In a five-mesh servo train, this gear makes the second reduction and drives the third. All heights are in mm from the deck's top.
- It turns on a fixed 1.0 steel pin. Below it is a 1.9 thrust pad, top at 0.1; above it, the next gear's flat face at 2.18.
- Driver: nylon pinion, 9 teeth, module 0.15, shift 0.4, tips 1.75, 4.15 away, teeth from 0.1 to 1.28. Reduction 46:9. Its wheel, tips 4.86, lies above from 1.28 to 1.98.
- Driven: acetal wheel, 35 teeth, module 0.2, shift −0.05, tips 7.24, 4.8 away on the other side, at 1.13 to 1.98. Reduction 35:13.
- A fixed 2.25 boss stands on that second axis up to 1.10.
- 20-degree teeth, greased; about 6.4 N mm at stall, 1,900 rpm.
- Make 300,000 a year.

The boss 4.8 mm away limits a wheel at this level to 7.35 mm. Forty-six teeth of module 0.15 measure 7.12 over their tips and pass it with 0.115 mm of room. The wheel lies at 0.13 to 0.93, under both neighbouring wheels.

The 13-tooth pinion above it has module 0.2, because torque has grown: 6.4 / 1.3 = 4.9 N on its teeth. I estimate root stress at about 61 MPa with one tooth carrying stall, against acetal's yield of 65. That is close and needs a test. Damp nylon would be weaker, so acetal it is, injection moulded.

The gear is 2.02 mm high between thrust faces 2.08 apart. A plain hub of 0.07 keeps the tooth ends off the gear above. The bore is 1.02 mm, which needs a lapped core pin. The gate lies in a well 0.3 mm deep in the underside, so its stub clears the deck.

The model, in build123d:

```python
"""Gear 2, wheel down. Its underside is z = 0, which lies 0.13 above the deck's top."""

import math
from collections import namedtuple
from build123d import *

LEAD_IN = 0.15
Mesh = namedtuple("Mesh", "module pinion wheel centres shift pinion_d wheel_d")
MESH_2 = Mesh(0.15, 9, 46, 4.15, 0.4, 1.75, 7.12)  # gear 1 to gear 2
MESH_3 = Mesh(0.2, 13, 35, 4.8, 0.05, 3.06, 7.24)  # gear 2 to gear 3
PRESSURE = math.radians(20)
BACKLASH = 0.02  # of each mesh
TIP_ROOM, ROOT_BLEND = 0.2, 0.3  # in modules
BORE_PLAY = 0.02
RUNNING_GAP = 0.2
BORE_LEAD_IN = 0.05
END_PLAY = 0.03  # under this gear, and again above it
PAD_H = 0.1
HUB_H = 0.07
GEAR_2_WHEEL = 0.8
GEAR_3_WHEEL = 0.85
GEAR_2_Z = PAD_H + END_PLAY
GEAR_3_Z = GEAR_2_Z + GEAR_2_WHEEL + RUNNING_GAP
GEAR_4_Z = GEAR_3_Z + GEAR_3_WHEEL + RUNNING_GAP
GEAR_2_H = GEAR_4_Z - END_PLAY - GEAR_2_Z
GATE_WELL_D, GATE_WELL_DEPTH = 0.9, 0.3  # keeps the gate's stub under the wheel's face
PIN_B_D = 1.0
BASE = (Align.CENTER, Align.CENTER, Align.MIN)


def polar(r, degrees):
    return r * math.cos(math.radians(degrees)), r * math.sin(math.radians(degrees))


def involute(angle):
    return math.tan(angle) - angle


def toothed(module, teeth, shift, tip_d, root_d):
    """Outline of an involute spur gear with blended roots and a tooth on +x."""
    base_r, tip_r, root_r = module * teeth / 2 * math.cos(PRESSURE), tip_d / 2, root_d / 2
    blend = ROOT_BLEND * module
    foot_r = max(base_r, root_r + blend)
    waist_r = (2 * foot_r + tip_r) / 3

    def half(r):
        thick = (math.pi / 2 + 2 * shift * math.tan(PRESSURE) - BACKLASH / 2 / module) / teeth
        return math.degrees(thick + involute(PRESSURE) - involute(math.acos(min(base_r / r, 1))))

    step = 360 / teeth
    toe = min(half(foot_r) + math.degrees(blend / root_r), 0.47 * step)
    with BuildSketch(mode=Mode.PRIVATE) as outline:
        with BuildLine():
            for at in (k * step for k in range(teeth)):
                for side in (-1, 1):
                    ThreePointArc(*[polar(r, at + side * half(r)) for r in (foot_r, waist_r, tip_r)])
                    TangentArc(polar(foot_r, at + side * half(foot_r)), polar(root_r, at + side * toe), tangent=polar(-1, at + side * half(foot_r)))
                Line(polar(tip_r, at - half(tip_r)), polar(tip_r, at + half(tip_r)))
                Line(polar(root_r, at + toe), polar(root_r, at + step - toe))
        make_face()
    return outline.sketch


def root_under(mesh, tip_d):
    """Root diameter of the gear that meshes with these tips."""
    return 2 * mesh.centres - tip_d - 2 * TIP_ROOM * mesh.module


def pinion_outline(mesh):
    return toothed(mesh.module, mesh.pinion, mesh.shift, mesh.pinion_d, root_under(mesh, mesh.wheel_d))


def wheel_outline(mesh):
    """The wheel takes the rest of the shift that the centre distance asks."""
    teeth = mesh.pinion + mesh.wheel
    working = math.acos(mesh.module * teeth / 2 * math.cos(PRESSURE) / mesh.centres)
    shifts = teeth * (involute(working) - involute(PRESSURE)) / (2 * math.tan(PRESSURE))
    return toothed(mesh.module, mesh.wheel, shifts - mesh.shift, mesh.wheel_d, root_under(mesh, mesh.pinion_d))


def gate_radius(mesh):
    """Where a wheel is gated: in its web, two thirds of the way to the roots."""
    return root_under(mesh, mesh.pinion_d) / 3


def eased_bore(d, depth, lead_in=LEAD_IN):
    """Cutter for a bore with a lead-in, from its mouth at z = 0 up to its floor."""
    with BuildPart(mode=Mode.PRIVATE) as cutter:
        Cylinder(d / 2, depth, align=BASE)
        Cone(d / 2 + lead_in, d / 2, lead_in, align=BASE)
    return cutter.part


driven = MESH_2
driving = MESH_3
wheel_t = GEAR_2_WHEEL
height = GEAR_2_H
axle_d = PIN_B_D

with BuildPart() as gear:
    extrude(wheel_outline(driven), wheel_t, dir=(0, 0, 1))
    extrude(pinion_outline(driving), height - HUB_H, dir=(0, 0, 1))
    Cylinder(root_under(driving, driving.wheel_d) / 2 - BORE_PLAY, height, align=BASE)
    add(eased_bore(axle_d + BORE_PLAY, height, BORE_LEAD_IN), mode=Mode.SUBTRACT)
    with Locations((0, 0, height)):
        add(eased_bore(axle_d + BORE_PLAY, wheel_t, BORE_LEAD_IN), rotation=(180, 0, 0), mode=Mode.SUBTRACT)
    with Locations((gate_radius(driven), 0)):
        Cone(GATE_WELL_D / 2, (GATE_WELL_D - GATE_WELL_DEPTH) / 2, GATE_WELL_DEPTH, align=BASE, mode=Mode.SUBTRACT)

result = gear.part
```
